- Closes a suction duct from above and forms the inlet side of a fan that stands on it.
- Datum: fan axis; z = 0 at the tops of four bosses at (±35.6, ±23.1). Each boss has a tapered spigot, 4.6 mm at its foot and 1.2 mm high, with a screw hole.
- Duct: open top, 83 x 36 mm outside with 5 mm corners, wall 1.6 mm, rim at z = -1.4. A 2 mm foam frame goes between.
- Impeller: 68 mm across, 22,000 rpm. Its flat underside runs at z = 3. Its inlet neck, 25 mm outside, reaches down to z = 0.5.
- Fan housing: round rim, 78 mm outside and 74.4 mm inside, standing on this part and screwed through it into the bosses.
- Pressure: 3 kPa lower in the duct than outside. Air that leaks back to the inlet is lost.
- 30,000 a year.

Leakage back to the inlet governs this plate. The eye is 26 mm across, which leaves 0.5 mm round the impeller's neck. A ring round the eye rises 0.6 mm from the plate and leaves 0.4 mm under the impeller. Air has to pass both gaps in series.

The plate is ABS, 2 mm thick. Pressure on the duct's area is only 3,000 x 0.083 x 0.036 = 9 N. Its outline joins three shapes: a 78 mm disc for the fan housing, an oblong 0.9 mm larger all round than the duct, and four lugs. The overlap backs the foam, which is squeezed from 2 to 1.4 mm.

Tapered holes drop over the spigots and place the eye. A low ring, 73.8 mm across, centres the fan housing with 0.3 mm of play all round. All features draw along the fan's axis, so a plain two-part mould makes it.

The part in build123d (millimetres):

```python
"""Duct cover. Here z = 28 is the brief's z = 0, the tops of the four bosses."""

import math
from build123d import *

COVER = 1.8
RIB_DRAFT = 0.6
WIDE_PLAY = 0.3
SPIGOT_D = 4.6
LUG_D = 7.4
DUCT_L = 83
DUCT_W = 36
DUCT_CORNER = 5
Z_DUCT = 28
GASKET_LAP = 0.9
EYE_D = 26
FAN_R = 39
Z_FAN = 30
FAN_LUGS = [(i * 35.6, j * 23.1) for i in (1, -1) for j in (1, -1)]
Z_SHROUD = 31


def tan(degrees):
    return math.tan(math.radians(degrees))


UP = (Align.CENTER, Align.CENTER, Align.MIN)
CUT = Mode.SUBTRACT


def oblong(x0, x1, y0, y1, r=0):
    with BuildSketch() as s:
        with Locations(((x0 + x1) / 2, (y0 + y1) / 2)):
            Rectangle(x1 - x0, y1 - y0)
        if r:
            fillet(s.vertices(), r)
    return s.sketch


def annulus(r0, r1):
    with BuildSketch() as s:
        Circle(r1)
        if r0:
            Circle(r0, mode=CUT)
    return s.sketch


def strip(a, b, width):
    """A round-ended strip from point a to point b."""
    with BuildSketch() as s:
        SlotCenterPoint(((a[0] + b[0]) / 2, (a[1] + b[1]) / 2), b, width)
    return s.sketch


def layer(sketch, z0, z1, mode=Mode.ADD):
    """Extrudes the sketch straight from z0 to z1 in the piece that is being built."""
    extrude(Pos(0, 0, z0) * sketch, z1 - z0, dir=(0, 0, 1), mode=mode)


def pegs(spots, root, tip, d, mode=Mode.ADD, angle=RIB_DRAFT):
    """Round bosses or cored holes, d across at the tip and wider toward the root."""
    height = abs(tip - root)
    with Locations([Location((x, y, root), (0 if tip > root else 180, 0, 0)) for x, y in spots]):
        if angle:
            Cone(d / 2 + height * tan(angle), d / 2, height, align=UP, mode=mode)
        else:
            Cylinder(d / 2, height, align=UP, mode=mode)


def holes(spots, z0, z1, d):
    pegs(spots, z0, z1, d, CUT, 0)


def duct_plan(grow=0):
    return oblong(-DUCT_L / 2 - grow, DUCT_L / 2 + grow, -DUCT_W / 2 - grow, DUCT_W / 2 + grow, DUCT_CORNER + grow)


def fan_lugs():
    with BuildSketch() as s:
        for x, y in FAN_LUGS:
            add(strip((0.8 * x, 0.8 * y), (x, y), LUG_D))
    return s.sketch


with BuildPart() as p:
    layer(duct_plan(GASKET_LAP) + annulus(0, FAN_R) + fan_lugs(), Z_DUCT, Z_FAN)
    layer(annulus(FAN_R - COVER - 1.6, FAN_R - COVER - WIDE_PLAY), Z_FAN, Z_FAN + 1.2)
    layer(annulus(EYE_D / 2 + 1.5, EYE_D / 2 + 3), Z_FAN, Z_SHROUD - 0.4)  # a second gap against the air that leaks back to the eye
    holes([(0, 0)], Z_DUCT, Z_FAN, EYE_D)
    pegs(FAN_LUGS, Z_DUCT, Z_FAN, SPIGOT_D + 0.1, CUT, 3)

result = p.part
```
